- Fixed shaft of a wheel hub motor: the wheel turns around it, and the motor's lead runs through it.
- Datum: the hub's inboard face, z outwards along the axis.
- Clamp: half bore 14 mm across from z −38.5 to −1. A cap presses with 6 kN on a pad 6 mm from the axis, z −33.8 to −3.2. It must also stop the shaft from sliding out.
- Rubber lip seal for 15 mm, z 0 to 7; ball bearing, bore 15, z 7.5 to 16.5. Both go on from the clamp end, the bearing with a light press onto its seat.
- Motor cup: bore 13.0, z 16.5 to 27, pressed on for good.
- Lead 5.5 mm across, with a rubber plug for a 7 mm bore.
- Loads: 275 N across the axis at z 59; 6.7 N m torque.
- Mud and water at the clamp end.
- 240,000 a year.

Three diameters that must run true to each other, plus a bore, make this a job for the lathe. They are turned from bar in one chucking. Stainless 303 cuts freely and doesn't rust, but it is too soft under the seal: about 200 HB, where a lip seal asks for at least 45 HRC (some 430 HB), and more in mud. On the bare steel, grit under the lip would wear a groove and let water reach the bearing. The seal's track, z 1.5 to 7, is therefore turned down to 14.9 mm, hard-chromed to some 900 HV (about 67 HRC), with all the rest of the shaft masked, and ground to 14.95 mm, which leaves 0.025 mm of chrome. The grinding wheel plunges straight in, as spiral marks would pump water past the lip. The bearing still passes over the track, and a taper from z 7 to 7.5 leads it onto its seat.

The clamped end is 14 mm across and the bearing seat 15 mm, so the bearing passes over the clamped end without scraping. The seal's lip, which is about 1 mm narrower than its shaft until it is fitted, still brushes that end: the flat's edges, drawn sharp, must be rounded, and the lip greased. A short ramp from there up to the track lifts the seal's lip gently. The nose, 13.025 mm across, presses into the cup, and its shoulder at z 16.5 sets the depth.

A flat 31 mm long is milled 6 mm from the axis. The cap's pad lies in it, and the full round at both ends forms shoulders that keep the wheel on. Friction carries the torque: 0.15 × 6 kN × (7 + 6) mm = 11.7 N m, against 6.7.

Bending is worst at the flat's outer end: 275 N × 62 mm = 17 N m over 232 mm³, or 73 MPa. The 7 mm bore for the lead is therefore affordable.

The model, in FreeCAD:

```python
"""Axle shaft."""

import FreeCAD as App
import Part
from FreeCAD import Vector

AXLE_D = 15
AXLE_BORE = 7
CLAMP_D = 14
AXLE_FLAT, AXLE_FLAT_Y = 6, (80, 111)  # the cap's pad lies between the flat's two shoulders, and keeps the wheel on
HUB_Y = 114
AXLE_IN, AXLE_STEP, AXLE_END, AXLE_NOSE_D, AXLE_PRESS, AXLE_RAMP = -38, 16.5, 27, 13, 0.025, (-0.5, 1.5)  # the nose is knurled
BEARING_PRESS = 0.01
AXLE_SEAT_D = AXLE_D + BEARING_PRESS / 2
SEAL_TRACK_D, SEAL_TRACK_END = 14.95, (7, 7.5)  # turned to 14.9, hard-chromed and ground to this; then a taper leads the bearing onto its seat


def turned(profile):
    """A solid of revolution about Z from (radius, z)."""
    points = [Vector(x, 0, z) for x, z in profile]
    face = Part.Face(Part.makePolygon(points + points[:1]))
    return face.revolve(Vector(0, 0, 0), Vector(0, 0, 1), 360)


def block(x0, x1, y0, y1, z0, z1):
    return Part.makeBox(x1 - x0, y1 - y0, z1 - z0, Vector(x0, y0, z0))


r, track, end, nose = AXLE_SEAT_D / 2, SEAL_TRACK_D / 2, CLAMP_D / 2, (AXLE_NOSE_D + AXLE_PRESS) / 2
shaft = turned([
    (AXLE_BORE / 2, AXLE_IN),
    (end - 0.5, AXLE_IN),
    (end, AXLE_IN + 0.5),
    (end, AXLE_RAMP[0]),
    (track, AXLE_RAMP[1]),
    (track, SEAL_TRACK_END[0]),
    (r, SEAL_TRACK_END[1]),
    (r, AXLE_STEP),
    (nose, AXLE_STEP),
    (nose, AXLE_END - 0.5),
    (nose - 0.5, AXLE_END),
    (AXLE_BORE / 2, AXLE_END),
])
shaft = shaft.cut(block(AXLE_FLAT, 10, -10, 10, *(y - HUB_Y for y in AXLE_FLAT_Y)))

result = shaft
Part.show(result)
```
